Two of these press rollers into a four-lobed star wheel, so that a switch head snaps from one quarter turn to the next. That makes 24,000 a year.

Take the roller's axis as zero when it is seated, with distances measured away from the star. The roller is 5 mm in diameter and 8 long, stands upright and has no axle. It has to turn in your part, and some rubbing is welcome as damping. The star's tips push it back 5 mm, and nothing of yours may reach ahead of the roller's axis.

The channel is 11.8 wide and 8.2 high, and ends at 18.5. The slider should stop there after 5.5 mm of travel. A narrower slot, 7.9 wide, runs on to 20.5, where the spring ends. The spring is 7.5 outside and 5.8 inside, and must be 16.3 long when seated. It pushes with 15 to 25 N. Everything runs in PAO grease, and the spring must stay put before the lid goes on.

Acetal slides well on both the channel and the steel roller, and it moulds to shape in one piece. The mould parts at mid-height, so the draft is equal above and below.

The front is a half-round cradle, 5.1 mm across, that holds the roller by its back half. Its rubbing gives the damping. The cheeks end level with the roller's axis and narrow to 7 mm, clear of the star's flanks.

The spring must be 16.3 mm long and ends at 20.5, so its seat is at 4.2. Behind the seat the body is a fork: two arms run along the spring to 13 mm. The full-width sides run from 2.3 to 13 and guide the slider over 10.7 mm, a little less than its width of 11.6. That is still enough: a side push at the roller loads the ends of the sides with (13 + 2.3) / 10.7 = 1.43 times itself, so at a friction of 0.2 it holds the slider back with about 0.3 of that push, and the star pushes less sideways than back. The arms meet the channel's end after 5.5 mm. A nib 2 mm wide and 5.2 mm high enters the spring by 3 mm and keeps it in line. The body is 11.6 by 7.9 mm, which leaves 0.1 mm a side across and 0.15 mm in height.

The part in CadQuery (millimetres):

```python
"""Detent slider."""

import math

import cadquery as cq

DRAFT = 0.6  # degrees, on the deep moulded walls
ROOT_R = 0.7
PLAY = 0.1
SLIDING_PLAY = 0.15
ROLLER_D = 5
SLIDER_W = 11.6
SLIDER_L = 13
SLIDER_BACK = 4.2
SLIDER_FORK = 7.9
SLIDER_NOSE_W = 7  # the cheeks end level with the roller's axis, clear of the star's flanks
NIB_W = 2
NIB_H = 5.2
SLIDER_NIB_L = 3
DECK_PITCH = 10
DECK_FLOOR = 1.8
ROOM_H = DECK_PITCH - DECK_FLOOR
SLIDING_H = ROOM_H - 2 * SLIDING_PLAY

half, cheek = SLIDER_W / 2, SLIDER_NOSE_W / 2
spread = SLIDING_H / 2 * math.tan(math.radians(DRAFT))  # the fork's gap widens by this on each side

fork = (
    cq.Workplane("XY", origin=(SLIDER_BACK + SLIDER_L / 2, 0, SLIDING_H / 2))
    .rect(SLIDER_L + 2 * spread, SLIDER_FORK + 2 * spread)
    .extrude(-SLIDING_H / 2, taper=DRAFT)
)

nib_l = SLIDER_BACK + SLIDER_NIB_L
nib_outline = cq.Sketch().push([(nib_l / 2, 0)]).rect(nib_l, NIB_W).reset().vertices().fillet(ROOT_R)
nib = cq.Workplane("XY").placeSketch(nib_outline).extrude(NIB_H / 2, taper=DRAFT)

slider = (
    cq.Workplane("XY")
    .polyline([(0, -cheek), (half - cheek, -half), (SLIDER_L, -half), (SLIDER_L, half), (half - cheek, half), (0, cheek)])
    .close()
    .extrude(SLIDING_H / 2, taper=DRAFT)
    .cut(fork)
    .union(nib)
    .mirror("XY", union=True)
)
# The roller's cradle
slider = slider.cut(cq.Workplane("XY").cylinder(SLIDING_H, ROLLER_D / 2 + PLAY / 2))

result = slider
```
